- Two of these hang a 12 kg plug-in box on a busway duct and guide it straight on.
- Datum: the box's flat back, and the line where this part passes over the duct's upper flange, 0.25 mm above its edge.
- The flange is 6.5 mm thick, its front edge rounded to 2 mm. Inward of its edge, 10 mm is free behind it.
- Hanging: the flange lies 53 to 59.5 mm behind the back, and the box must not slip off. The box's middle is nearer one hook, which then carries 82 N.
- Home: the flange lies 4 to 10.5 mm behind the back. An M6 x 10 screw, 14 mm behind the back, must reach in behind it.
- The box's earth blade reaches 49 mm; this part must engage earlier and find the flange by itself.
- At one hook a 7 mm rivet head stands on the box's back, centred 29 mm inward from the datum line.
- 3,000 a year, indoors.

The part must hang the box, lead it on and hold a clamp screw, so one 41 mm strip of 2.5 mm steel is slit into three fingers.

- **Middle finger:** 14 mm wide, with a lip whose front face is 59.5 mm behind the back, the farthest that the hanging flange can lie. The lip reaches 9.5 mm in, within the free 10.
- **Outer fingers:** they flare 5 mm away from the duct at their tips and lead the flange in. They reach 62 mm, well before the earth blade.
- **Material:** the middle finger bends at the root of its slits, 82 N x 41.5 mm / 14.6 mm³ = 233 MPa. S355 leaves a factor of 1.5 for a jolt.
- **Bend:** 3.75 mm inside radius, which at home clears the flange's rounded front edge. At the lip, the flange's rear edge meets the bend first, so the box can hang up to 3.75 mm closer to the duct than the brief says, with the flange 49.25 to 55.75 mm behind the back. The lip still stands behind the flange and holds the box, and the earth blade, at 49 mm, still ends just short of it.
- **Clamp hole:** tapped M6 in the full-width part of the leg. The screw passes 0.5 mm behind the flange.
- **Foot:** 25 mm long, ending 0.5 mm short of the rivet head. Two small holes locate it in the welding jig.

Laser cutting and folding need no dedicated die at 3,000 a year.

The part in build123d (millimetres):

```python
"""Hook. The middle finger hooks over the duct's rail; the outer two lead it on."""

from math import cos, radians, sin
from build123d import *

BRACKET = 2.5
HOOK_W = 41
HOOK_TAB = 14
HOOK_REACH = 62
HOOK_BEND = 2 * BRACKET
FOOT = 25
CLAMP_Z = -14
CLAMP_D = 6


def polar(r, angle):
    return Vector(r * cos(radians(angle)), r * sin(radians(angle)))


def walk(start, *legs):
    """Corners of a path, from each leg's length and heading."""
    points = [Vector(start)]
    for leg in legs:
        points.append(points[-1] + polar(*leg))
    return points


def bent(points, t, radius=None):
    """Section of a bent strip, from the corners and radii of its middle line."""
    with BuildSketch() as section:
        with BuildLine():
            FilletPolyline(*points, radius=radius or 1.5 * t)
        trace(line_width=t)
    return section.sketch


def patch(x0, x1, y0, y1):
    with BuildSketch() as area:
        with Locations(((x0 + x1) / 2, (y0 + y1) / 2)):
            Rectangle(abs(x1 - x0), abs(y1 - y0))
    return area.sketch


def arm(start, end, width):
    with BuildSketch() as area:
        SlotCenterPoint((Vector(start) + Vector(end)) / 2, end, width)
    return area.sketch


m = BRACKET / 2
with BuildPart() as hook:
    with BuildSketch(Plane.YZ):
        add(bent(walk((-FOOT, -m), (FOOT + m, 0), (HOOK_REACH - 10, -90), (10, -60)), BRACKET, HOOK_BEND))
    extrude(amount=HOOK_W / 2, both=True)
    with BuildSketch(Plane.XZ):  # slits one thickness wide part the fingers; one is widened to 5.5 along part of its length
        add(patch(-HOOK_TAB / 2 - BRACKET, HOOK_TAB / 2 + BRACKET, -18, -2 * HOOK_REACH))
        add(arm((HOOK_TAB / 2 + 3, -22), (HOOK_TAB / 2 + 3, -38), 5))
    extrude(amount=FOOT, both=True, mode=Mode.SUBTRACT)
    with BuildSketch(Plane.YZ):
        add(bent([(-FOOT, -m), (m, -m), (m, m - HOOK_REACH), (-9.5, m - HOOK_REACH)], BRACKET, HOOK_BEND))
    extrude(amount=HOOK_TAB / 2, both=True)
    with Locations(Location((0, 0, CLAMP_Z), (90, 0, 0))):
        Hole(CLAMP_D / 2, BRACKET)  # M6
    for y, d in ((-10.5, 5), (-20, 3)):  # for the welding jig
        with Locations((0, y)):
            Hole(d / 2, BRACKET)

result = hook.part
```
